- This part joins two carriages of one miniature rail to the sliding plate of a wall-climbing robot.
- Datum: the carriages' top plane, z = 0, midway between the two; y runs along the rail.
- Below: two carriages centred at y = ±25. Each steel block is 27 mm wide and 21.7 mm long, with four M3 threads 20 mm apart across the rail and 15 mm along it.
- Above: the sliding plate's flat back at z = 18. Its M3 screws pass down through this part into the carriages.
- Load: up to 1.7 kN per carriage, pulling or pressing, as one foot of the robot takes a full pull.
- Environment: wet; weight counts, since the robot carries itself up the wall.
- Needed: four a year.

The part is a spacer that must keep two carriages and a plate parallel, so its two faces matter most. I mill it from 6061-T6 bar in two set-ups and anodise it against the water.

The height is the given 18 mm. The outline is 27 × 76 mm: as wide as the carriages, and a little longer than the 71.7 mm that their steel blocks span, so each block is backed out to its edges. Only the slot described below bares a strip of each, 10 mm wide and 13.9 mm long from its inner end. The 420 mm² that still rest on a block take 1.7 kN at 4 MPa, which is little for this alloy.

Eight plain 3.4 mm holes let the screws clamp plate, riser and carriage in one stack. No thread is needed here.

The middle carries little, so a slot of 10 × 56 mm goes right through. It saves 538 mm² × 18 mm, or 26 g, and leaves 3.3 mm of metal beside the screw holes.

The part in CadQuery (millimetres):

```python
"""Riser."""

import cadquery as cq

CLEAR = {3: 3.4, 4: 4.5, 5: 5.5}  # clearance holes, ISO 273
INNER_Z = 112
FRAME_T = 20
REBATE = 1  # the rail is sunk this far into its frame
CARRIAGE_W = 27
CARRIAGE_H = 13
CARRIAGE_HOLES = (20, 15)
CARRIAGE_SPAN = 50
RAIL_Z = INNER_Z + FRAME_T - REBATE
SLIDER_Z = 162
RISER_L, RISER_H, RISER_SLOT = 76, SLIDER_Z - RAIL_Z - CARRIAGE_H, (10, 56)


def grid(dx, dy, x=0, y=0):
    return [(x + i * dx / 2, y + j * dy / 2) for i in (-1, 1) for j in (-1, 1)]


RISER_HOLES = [p for s in (-1, 1) for p in grid(*CARRIAGE_HOLES, 0, s * CARRIAGE_SPAN / 2)]


riser = (
    cq.Workplane("XY")
    .box(CARRIAGE_W, RISER_L, RISER_H, centered=(True, True, False))
    .edges("|Z")
    .fillet(2)
    .faces(">Z")
    .workplane()
    .slot2D(RISER_SLOT[1], RISER_SLOT[0], 90)
    .cutThruAll()
    .faces(">Z")
    .workplane()
    .pushPoints(RISER_HOLES)
    .hole(CLEAR[3])
)

result = riser
```
